A handheld gauge has three identical push buttons in its face, used with wet or gloved fingers. With 10,000 gauges a year, 30,000 are needed. Depths are from the inner surface of the face wall.

- The wall is 2.2 mm thick. Its opening has round ends and measures 5.9 x 3.4 mm.
- Behind it is a round-ended well, 7.1 x 4.2 mm.
- A rubber dome under the button returns it. The dome's free top is 2.1 mm deep, and it must be pressed in by 0.25 mm at rest so that the button doesn't rattle.
- The switch closes after 0.6 mm of travel, and the button must still stand above the face then.
- The button must not fall out or jam.

The button goes in from behind and is kept by a flange, so it needs no fastening. The flange is 6.7 x 3.8 mm, wider than the opening by 0.4 mm a side in length and 0.2 mm in width. The part that shows is 5.5 x 3 mm, which leaves 0.2 mm all round, and its round ends match the opening.

From the flange's top the button rises 3.1 mm: 2.2 mm through the wall and 0.9 mm above it. Pressed by 0.6 mm, it still stands 0.3 mm proud. The top edge has a 0.7 mm radius for the finger. Below, the flange is 2.35 mm deep, so it presses the dome by the 0.25 mm asked for, and its length in the well keeps it from tipping.

At 30,000 a year it is injection moulded in ABS, gated on the hidden back.

CAD program (FreeCAD, mm):

```python
"""Key. The top of the flange lies on z = 0."""

import FreeCAD as App
import Part
from FreeCAD import Vector

FACE = 8.3
KEY_L = 5.5
KEY_W = 3
KEY_R = 0.7
KEY_PROUD = 0.9
KEY_PRELOAD = 0.25
KEY_FLANGE = (6.7, 3.8)
BOARD_T = 1
CEILING = 6.1
DOME_H = 3


def slot(length, width, height):
    r = width / 2
    x = length / 2 - r
    wire = Part.Wire([
        Part.LineSegment(Vector(-x, -r, 0), Vector(x, -r, 0)).toShape(),
        Part.Arc(Vector(x, -r, 0), Vector(x + r, 0, 0), Vector(x, r, 0)).toShape(),
        Part.LineSegment(Vector(x, r, 0), Vector(-x, r, 0)).toShape(),
        Part.Arc(Vector(-x, r, 0), Vector(-x - r, 0, 0), Vector(-x, -r, 0)).toShape(),
    ])
    return Part.Face(wire).extrude(Vector(0, 0, height))


key_h = FACE - CEILING + KEY_PROUD
key = slot(KEY_L, KEY_W, key_h)
top_edges = [e for e in key.Edges if e.CenterOfMass.z > key_h - 0.01]
key = key.makeFillet(KEY_R, top_edges)

flange = slot(*KEY_FLANGE, BOARD_T + DOME_H - KEY_PRELOAD - CEILING)

result = key.fuse(flange).removeSplitter()
Part.show(result)
```
